This is the running rail of a wall-mounted demonstration track for a small overhead vehicle. Positions are measured along the rail from its middle.

- Outside section 90 mm high and 30 mm wide, to match an existing line.
- The vehicle's wheel runs on top and sprung rollers run underneath. The loaded vehicle weighs up to 40 kg (392 N).
- Two steel brackets, 40 mm square, are welded to its back at ±920 mm and hold it.
- An end stop, 82 mm long with a 4 mm plate on its outer edge, lies against the back at ±1,005 mm. Two M6 bolts hold it at mid-height, 56 mm apart; their heads (10 mm) sit inside the rail.
- A buffer pushes each stop along the rail with up to 2.7 kN, 68 mm above the bolts.
- Dry indoor use; five a year.

A stock S235 tube, 90 x 30 x 2, sawn to length, gives the section without welding. Between brackets 1,840 mm apart, 392 N bends it with 180 N m. With a section modulus of about 9,600 mm³ that is 19 MPa, and it sags about 0.6 mm.

The length is 2,100 mm, so the rail ends flush with the stops' outer plates. The back wall has 6.6 mm holes for the bolts. Opposite each, the front wall has an 11 mm hole that lets the bolt's head and the key through.

The buffer is the hard case. Its moment puts 3.3 kN up or down on each bolt, plus 1.35 kN along the rail: 3.5 kN in all. On 6 x 2 mm of wall that is about 295 MPa, above yield, so a full hit may mark the holes if the joint slips. I accept that for a rare event.

The sawn ends are broken by 0.3 mm inside and out, and so are the access holes' outer edges.

The model, in FreeCAD:

```python
"""Rail. Its middle, from which the brief measures, lies at x = -250; its back faces +Y."""

import FreeCAD as App
import Part
from FreeCAD import Vector

RAIL_HIGH = 90
RAIL_WIDE, RAIL_WALL, RAIL_R = 30, 2, 3  # rectangular steel tube
RAIL_FROM, RAIL_TO = -1300, 800
STOP_XS = (RAIL_FROM + 45, RAIL_TO - 45)
STOP_BOLT_PITCH = 56
STOP_ACCESS = 11
STOP_BOLT_XS = [middle + side * STOP_BOLT_PITCH / 2 for middle in STOP_XS for side in (-1, 1)]
CLEAR = {2.5: 2.9, 3: 3.4, 4: 4.5, 5: 5.5, 6: 6.6}
EDGE_BREAK = 0.3  # 0.2 to 0.5, filed and brushed by hand on pieces that are too long for the tumbler
BACK = Vector(0, 1, 0)
FRONT = Vector(0, -1, 0)


def rounded_bar(wide, high, r):
    """A bar along the rail's whole length, with its four long edges rounded."""
    long = RAIL_TO - RAIL_FROM
    bar = Part.makeBox(long, wide, high, Vector(RAIL_FROM, -wide / 2, -high / 2))
    middle = (RAIL_FROM + RAIL_TO) / 2
    return bar.makeFillet(r, [e for e in bar.Edges if abs(e.CenterOfMass.x - middle) < 0.01])


def hole(shape, d, deep, way, *places):
    """Drill from each place, in the given way."""
    return shape.cut([Part.makeCylinder(d / 2, deep, place, way) for place in places])


part = rounded_bar(RAIL_WIDE, RAIL_HIGH, RAIL_R).cut(
    rounded_bar(RAIL_WIDE - 2 * RAIL_WALL, RAIL_HIGH - 2 * RAIL_WALL, RAIL_R - RAIL_WALL)
)
end_edges = [e for e in part.Edges if min(abs(e.CenterOfMass.x - x) for x in (RAIL_FROM, RAIL_TO)) < 0.01]
part = part.makeChamfer(EDGE_BREAK, end_edges)
part = hole(part, CLEAR[6], RAIL_WALL, FRONT, *[Vector(x, RAIL_WIDE / 2, 0) for x in STOP_BOLT_XS])
part = hole(part, STOP_ACCESS, RAIL_WALL, BACK, *[Vector(x, -RAIL_WIDE / 2, 0) for x in STOP_BOLT_XS])  # the bolts' heads pass the near wall
access_rims = [
    e for e in part.Edges
    if isinstance(e.Curve, Part.Circle) and abs(e.CenterOfMass.y + RAIL_WIDE / 2) < 0.01
]
part = part.makeChamfer(EDGE_BREAK, access_rims)

result = part
Part.show(result)
```
